Each trailing arm of a tracked robot's suspension is a 15 mm steel plate with a 48 mm bored eye. An axle runs through the eye with a wheel at each end. This part carries the axle's two bearings in the arm: 6004, 20 x 42 x 12 mm, with a 14 mm spacer between their inner rings. Measured from the plate's middle, the wheels' hubs begin 19.25 mm out on each side. The two wheels together bring up to 2 kN into the arm. Mud and water are constant, and 1,600 are needed a year.

The plate is 15 mm thick and two bearings with their spacer take 38, so the eye needs a sleeve wider than itself. I turn it from S355 bar, 38 mm long, which leaves 0.25 mm to each wheel's hub.

Outside it measures 48.08 mm and is pressed into the 48 mm eye. A collar of 53 mm stops against the plate's face and sets the sleeve's place, so the press needs no gauge. The other end is plain and chamfered to start the fit.

Inside, a bearing seat is turned from each end, 12 mm deep. Between them a 37 mm bore leaves shoulders 14 mm apart for the outer rings, which matches the spacer between the inner ones, so pushing the axle in doesn't load the balls sideways, as long as the far inner ring is propped against the push. At least 3 mm of wall remains round the seats, and the plate backs it in the middle. The press narrows the seats by some 0.02 mm next to the plate, where their whole tolerance is 0.016 mm. If they had their final 41.995 mm beforehand, the bearings would sit too tight, so I turn them to only 41.7 mm, and they are bored to 41.995 mm once the sleeve is in the arm. The steel is blackened before it is pressed in, which adds almost nothing to that fit. The boring leaves the seats bare, so they are oiled until the bearings cover them.

The model, in CadQuery:

```python
"""Arm hub."""

import cadquery as cq

WHEEL_BEARING, BEARING_SHOULDER = (20, 42, 12), 7  # 6004
WHEEL_BEARING_PRESS = 0.005
SEAT_STOCK = 0.15  # on the radius; the seats are bored to size once the hub is pressed into the arm
HUB_D, HUB_HALF = 48, BEARING_SHOULDER + WHEEL_BEARING[2]
ARM_T = 15

# a bore with a wheel bearing's seat at each end, which still has its stock
seat, shoulder, edge = WHEEL_BEARING[1] - WHEEL_BEARING_PRESS - 2 * SEAT_STOCK, WHEEL_BEARING[1] - 5, 0.5 + SEAT_STOCK

tight = HUB_D + 0.08
hub = (
    cq.Workplane("XY", origin=(0, 0, -HUB_HALF))
    .circle(tight / 2)
    .extrude(HUB_HALF + ARM_T / 2)
    .faces(">Z")
    .workplane()
    .circle((HUB_D + 5) / 2)
    .extrude(HUB_HALF - ARM_T / 2)
    .faces("<Z or >Z")
    .edges()
    .chamfer(1)
)
hub = (
    hub.faces(">Z")
    .workplane()
    .hole(shoulder)
    .faces(">Z")
    .workplane()
    .hole(seat, WHEEL_BEARING[2])
    .faces("<Z")
    .workplane()
    .hole(seat, WHEEL_BEARING[2])
    .faces("<Z or >Z")
    .edges(cq.selectors.RadiusNthSelector(0))
    .chamfer(edge)
)

result = hub
```
